We need a bracket that holds a small stepper motor and the far bearing of its worm, in line, beside a worm wheel. It is used twice in each camera head, so 120 a year.

It stands on a flat seat. The worm's axis is 12.5 mm above this and 21 mm from the wheel's axis. Along the worm, from the motor's face: wheel centre at 18, a 6 x 13 x 5 mm bearing from 34 to 39. The motor has a 15 mm pilot and M2 threads on a 16 mm square. The wheel's hub has 9 mm radius; its rim, 16.8 mm in radius, lies 9.6 to 15.6 above the seat.

The seat has M3 threads at 30.5, 6.5 either side of the worm, and 3 mm dowels at 9 and 23, 7.5 mm beyond the worm. The wheel carries up to 0.4 N m. Sheltered, but the air may be damp.

The worm only runs true if motor pilot and bearing share one axis. So both seats are in a single piece, milled from aluminium 6061-T6 and bored in one set-up: 15.02 mm for the pilot and 13 mm for the bearing.

The shape is an open U, 39 long, 23 wide and 24 high. The motor's wall and the floor are 2 mm thick; the bearing's wall is 5, the bearing's full width. Both sides are open so that the wheel's rim can reach the worm. The floor's edge passes the hub with 0.5 mm to spare.

Torque at the wheel pushes the worm along its axis with 0.4 / 0.016 = 25 N. On the floor across the screw holes that gives 25 x 11.5 / 10.8 = 27 MPa, which is low. The bearing's bore has no shoulder, so retaining compound must hold the outer ring against this push: 25 N on 204 mm2 is only 0.12 MPa.

The motor's screws lie behind the bearing's wall, so four 4 mm holes through it let a key pass. The M3 cap screws in the floor would block the lower two, so the motor is screwed on before the bracket goes on its seat. Dowel holes of 3.02 mm bring the bracket back to the same mesh after service.

CAD program (build123d, mm):

```python
"""Motor bracket. It stands on z = 0; x and y run from the wheel's axis, so the motor's face is at y = -18."""

from build123d import *

MODULE = 0.8
TEETH = 40
WORM_D = 10
WORM_X = (MODULE * TEETH + WORM_D) / 2
WORM_Z = 12.5
MOTOR_Y = -18
WORM_BEARING = (6, 13, 5)
WORM_BEARING_Y = 16
BRACKET, BRACKET_WIDE = (WORM_BEARING_Y + WORM_BEARING[2] - MOTOR_Y, 24, 2), 23  # length, height, wall: one piece, with the seats of motor and bearing bored in line
BRACKET_SCREWS, BRACKET_DOWELS = [(WORM_X + s * 6.5, 12.5) for s in (-1, 1)], [(WORM_X + 7.5, y) for y in (-9, 5)]
DOWEL_SLIP = 3.02
SCREW_WAY = 4
NEMA8_HOLES = 16
NEMA8_PILOT = 15
UPRIGHT = (Align.CENTER, Align.CENTER, Align.MIN)
CLEAR = {2: 2.4, 3: 3.4, 4: 4.5, 5: 5.5, 6: 6.6}


def frame(origin, z=(0, 0, 1), x=None):
    return Location(Plane(origin, x_dir=x, z_dir=z))


def square_of(side):
    return [(x * side / 2, y * side / 2) for x in (-1, 1) for y in (-1, 1)]


def rod(d, z0, z1, mode=Mode.ADD):
    with Locations((0, 0, min(z0, z1))):
        Cylinder(d / 2, abs(z1 - z0), align=UPRIGHT, mode=mode)


def bore(d, z0, z1):
    rod(d, z0, z1, Mode.SUBTRACT)


def block(x0, x1, y0, y1, z0, z1, mode=Mode.ADD):
    with Locations(((x0 + x1) / 2, (y0 + y1) / 2, (z0 + z1) / 2)):
        Box(abs(x1 - x0), abs(y1 - y0), abs(z1 - z0), mode=mode)


MOTOR_SEAT = frame((WORM_X, MOTOR_Y, WORM_Z), (0, 1, 0), (1, 0, 0))

length, high, wall = BRACKET
with BuildPart() as bracket:
    with Locations((WORM_X, MOTOR_Y)):
        block(-BRACKET_WIDE / 2, BRACKET_WIDE / 2, 0, length, 0, high)
        block(-BRACKET_WIDE, BRACKET_WIDE, wall, length - WORM_BEARING[2], wall, high, Mode.SUBTRACT)
    for d, spots in ((CLEAR[3], BRACKET_SCREWS), (DOWEL_SLIP, BRACKET_DOWELS)):
        with Locations(*spots):
            bore(d, 0, wall)
    with Locations(MOTOR_SEAT):
        bore(NEMA8_PILOT + 0.02, 0, wall)
        bore(WORM_BEARING[1], wall, length)
        with Locations(*square_of(NEMA8_HOLES)):
            bore(CLEAR[2], 0, wall)
            bore(SCREW_WAY, wall, length)

result = bracket.part
```
